Pivot for a lid hinge in an outdoor generator. It joins a swinging bar to a bracket for good, and the bar must still turn by hand.

- Bracket: steel, 2.66 mm thick, with a 6 mm hole. Behind it 19 mm is free.
- Bar: steel, 2.66 mm thick, with a 9.15 mm hole. It lies beside the bracket, and a fold in it begins 10 mm from the pivot's axis.
- The bar pulls across the pivot with up to 200 N and turns through up to 111 degrees at each opening.
- The joint may not seize or tighten when it is made, nor come undone with the engine's shaking.
- Volume: 80,000 a year, as each generator has four.

If a plain rivet were upset through both parts, it would clamp the bar. This one has a shoulder that stands on the bracket, so the upsetting force goes through the bracket alone.

The shoulder is 9 mm across and 3.06 long. That gives the bar 0.15 mm of play in its hole and 0.4 mm sideways. The 14 mm head overlaps the hole by 2.4 mm all round and ends 3 mm short of the bar's fold.

Below the shoulder a 6 mm shank fills the bracket's hole. Its tail is upset to 9 mm across and 2 high, which no vibration can undo as it could a nut.

The pull acts 1.53 mm from the bracket's face, so the shank sees 200 x 1.53 / 21.2 = 14 MPa in bending. Soft C10C is ample and upsets without cracking. It is cold headed, as a stepped round part of this size needs no cutting, and zinc plated.

The part in OpenSCAD (millimetres):

```openscad
// Hinge rivet.

$fn = 96;

GAUGE_12 = 2.66;
HINGE_T = GAUGE_12;
HINGE_GAP = 0.2;
RIVET_SHOULDER = 9;
RIVET_SHANK = 6;
RIVET_HEAD = [14, 2.8];  // diameter, height
RIVET_TAIL = [9, 2];     // diameter, height
RIVET_NECK = HINGE_T + 2 * HINGE_GAP;

function unit(v) = v / norm(v);

// The points that round corner c, between its neighbours a and b, by radius r.
function corner(a, c, b, r) =
    let (
        u = unit(a - c),
        v = unit(b - c),
        half = acos(u * v) / 2,
        centre = c + unit(u + v) * r / sin(half),
        start = c + u * r / tan(half) - centre,
        from = atan2(start[1], start[0]),
        turn = (u[1] * v[0] - u[0] * v[1] > 0 ? 1 : -1) * (180 - 2 * half),
        steps = ceil($fn * abs(turn) / 360)
    )
    [for (i = [0:steps]) centre + r * [cos(from + turn * i / steps), sin(from + turn * i / steps)]];

// An outline through [x, y] or [x, y, radius], each corner rounded by its radius.
module outline(points) {
    n = len(points);
    xy = [for (p = points) [p[0], p[1]]];
    polygon([
        for (i = [0:n - 1])
            each len(points[i]) > 2
                ? corner(xy[(i + n - 1) % n], xy[i], xy[(i + 1) % n], points[i][2])
                : [xy[i]]
    ]);
}

// Revolves points of [radius, place on the axis].
module turned(profile) {
    rotate_extrude() outline(profile);
}

// The upset tail and the shank that fills a hinge bracket, whose face is z = 0.
function riveted_end() =
    let (wide = RIVET_TAIL[0], high = RIVET_TAIL[1])
    [
        [0, -HINGE_T - high],
        [wide / 2, -HINGE_T - high, 1],
        [wide / 2, -HINGE_T],
        [RIVET_SHANK / 2, -HINGE_T],
        [RIVET_SHANK / 2, 0]
    ];

neck = RIVET_NECK;

head = RIVET_HEAD[0] / 2;
top = neck + RIVET_HEAD[1];

turned([
    each riveted_end(),
    [RIVET_SHOULDER / 2, 0, 0.3],
    [RIVET_SHOULDER / 2, neck, 0.2],
    [head, neck, 0.4],
    [head, top, 1.5],
    [0, top]
]);
```
